All supplies enter a floor-standing power cabinet through its back. Needed: 200 a year. Seen from outside, x is measured from the middle and z from the shop floor.

- The cabinet is 580 mm wide, its rear corners cut 40 mm at 45 degrees. The side walls begin 55 mm ahead of the back face. The wall runs from z 50 to the roof at z 653 and is welded in.
- Removable fan panel, 396 x 290 mm, centred at z 465; M5 screws at x ±186, z 465 ±133.
- At z 165: M16 fittings at x 190, 140, 105, 70 and 25; M28 at -20; M20 at -70; a 42.5 mm conduit at -165 with M4 screws on a 44 mm square.
- Breakers, 55 x 50 mm, worked from outside, centred at x -122.5, z 262. Their rail hangs on M4 screws at x -155 and -41.
- The conduit and panel screws are driven from outside.

The wall must turn two cut corners and still meet the side walls squarely. One 1.5 mm DC01 sheet does this with four 45-degree bends: back, two corner faces and two returns that end 55 mm in, where the sides begin. The corners then have no seam to grind, and the folds stiffen a sheet 603 mm high.

Every opening is cut flat by laser before folding. The fan window is 348 x 242 mm, which leaves the panel 24 mm of lap all round. Fittings get their thread diameter plus 0.3 mm. The breaker window is 56 x 51 mm, half a millimetre clear of the breakers on each side, so that no finger or tool gets past.

Panel and conduit screws enter clinch nuts, in 6.4 and 5.4 mm holes, since nobody can hold a nut inside a closed cabinet.

The part in build123d (millimetres):

```python
"""Rear wall."""

import itertools
import math
from build123d import *

UP = (0, 0, 1)
RIGHT = (1, 0, 0)
LEFT = (-1, 0, 0)
BACK = (0, 1, 0)
FRONT = (0, -1, 0)


def both(v, about=0):
    return (about - v, about + v)


def grid(x, y, z):
    """All points with these coordinates; each may be one number or several."""
    return list(itertools.product(*(v if isinstance(v, (tuple, list)) else (v,) for v in (x, y, z))))


def tan(degrees):
    return math.tan(math.radians(degrees))


CLINCH = {3: (4.2, 6.3, 1.5), 4: (5.4, 7.9, 2), 5: (6.4, 8.7, 2), 6: (8.7, 11, 4)}  # hole, body and height of a clinch nut
CAB_W = 580
CAB_CORNER = 40
CAB_BOTTOM, CAB_TOP = 50, 655
SHEET, BEND_R, TOP_T, WALL_RETURN = 1.5, 1.5, 2, 15
ROOF = CAB_TOP - TOP_T
PANEL_W = 396
PANEL_LAP = 24
REAR_H, REAR_Z, REAR_SCREWS = 290, 465, (both(186), both(133))
SERVICE_Z, SERVICES = 165, {"water in": -190, "water out": -140, "pedal": -105, "gas": -70, "chiller": -25, "pedestal": 20, "mains": 70}
SERVICE_THREADS = {"pedestal": 28, "mains": 20}  # the others are M16
MAIN_RAIL_AT = (98, 262)
MAIN_RAIL_POST_X = 57
BREAKER_WINDOW = (24.5, 56, 51)
CONDUIT_X = 165
CONDUIT_SQUARE = 44
CONDUIT_D = 42.5
IN_FACE = (Align.CENTER, Align.CENTER, Align.MAX)


def facing(points, way):
    """A place at each point, with its z along way."""
    return [Location(Plane(p, BACK if abs(way[0]) > 0.9 else UP if abs(way[0]) > 0.1 else RIGHT, way)) for p in points]


def slab(points, way, w, d, h, r=0, mode=Mode.ADD):
    """A rectangle with round corners at each point, extruded along way."""
    with BuildSketch(*facing(points, way)) as sketch:
        RectangleRounded(w, d, r) if r else Rectangle(w, d)
    extrude(sketch.sketch, h, dir=way, mode=mode)


def prism(plane, corners, length, mode=Mode.ADD):
    with BuildSketch(plane) as sketch:
        Polygon(*corners, align=None)
    extrude(sketch.sketch, length, dir=plane.z_dir, mode=mode)


def holes(points, way, d, depth):
    """Holes into a face that looks along way."""
    with Locations(*facing(points, way)):
        Cylinder(d / 2, depth, align=IN_FACE, mode=Mode.SUBTRACT)


def bend(plane, a, b, angle, t=SHEET, r=BEND_R):
    """Bends the sheet that lies on plane along its edge a to b (metal to the left). Gives the plane of the next flat, with y leading away."""
    along = (Vector(*b) - Vector(*a)).normalized()
    middle = plane.from_local_coords((Vector(*a) + Vector(*b)) / 2)
    hinge = -(plane.x_dir * along.X + plane.y_dir * along.Y)
    centre = middle + plane.z_dir * (t + r if angle > 0 else -r)
    axis = hinge * math.copysign(1, angle)
    with BuildSketch(Plane(middle + plane.z_dir * t / 2, hinge, plane.z_dir.cross(hinge))) as edge:
        Rectangle((Vector(*b) - Vector(*a)).length, t)
    revolve(edge.sketch, Axis(centre, axis), abs(angle))
    spin = Axis((0, 0, 0), axis)
    return Plane(centre + (middle - centre).rotate(spin, abs(angle)), hinge, plane.z_dir.rotate(spin, abs(angle)))


def end_wall(height, window_z, window_h, screws):
    """An end wall in the plane y = 0 with its two corner chamfers; height(y) is its upper edge."""
    setback = (BEND_R + SHEET) * tan(22.5)
    half, facet, leg = CAB_W / 2 - CAB_CORNER - setback, CAB_CORNER * math.sqrt(2) - 2 * setback, WALL_RETURN - setback
    h0, h1, h2 = (height(y) - CAB_BOTTOM for y in (0, CAB_CORNER - 2 * setback, CAB_CORNER + WALL_RETURN))
    face = Plane((0, 0, CAB_BOTTOM), LEFT, BACK)
    prism(face, [(-half, 0), (half, 0), (half, h0), (-half, h0)], SHEET)
    for side in (1, -1):
        corner = bend(face, *[(side * half, 0), (side * half, h0)][::side], 45)
        foot = side * h0 / 2
        prism(corner, [(foot, 0), (foot, facet), (foot - side * h1, facet), (-foot, 0)], SHEET)
        back = bend(corner, *[(foot, facet), (foot - side * h1, facet)][::side], 45)
        foot = side * h1 / 2
        prism(back, [(foot, 0), (foot, leg), (foot - side * h2, leg), (-foot, 0)], SHEET)
    slab(grid(0, 0, window_z), BACK, PANEL_W - 2 * PANEL_LAP, window_h - 2 * PANEL_LAP, SHEET, 6, Mode.SUBTRACT)
    holes(grid(screws[0], 0, [window_z + z for z in screws[1]]), FRONT, CLINCH[5][0], SHEET)


with BuildPart() as part:
    end_wall(lambda y: ROOF, REAR_Z, REAR_H, REAR_SCREWS)
    for name, x in SERVICES.items():
        holes(grid(-x, 0, SERVICE_Z), FRONT, SERVICE_THREADS.get(name, 16) + 0.3, SHEET)
    holes(grid(-CONDUIT_X, 0, SERVICE_Z), FRONT, CONDUIT_D, SHEET)
    slab(grid(-MAIN_RAIL_AT[0] - BREAKER_WINDOW[0], 0, MAIN_RAIL_AT[1]), BACK, *BREAKER_WINDOW[1:], SHEET, 1, Mode.SUBTRACT)
    holes(grid(both(MAIN_RAIL_POST_X, -MAIN_RAIL_AT[0]), 0, MAIN_RAIL_AT[1]), FRONT, 5.2, SHEET)
    holes(grid(both(CONDUIT_SQUARE / 2, -CONDUIT_X), 0, both(CONDUIT_SQUARE / 2, SERVICE_Z)), FRONT, CLINCH[4][0], SHEET)

result = part.part
```
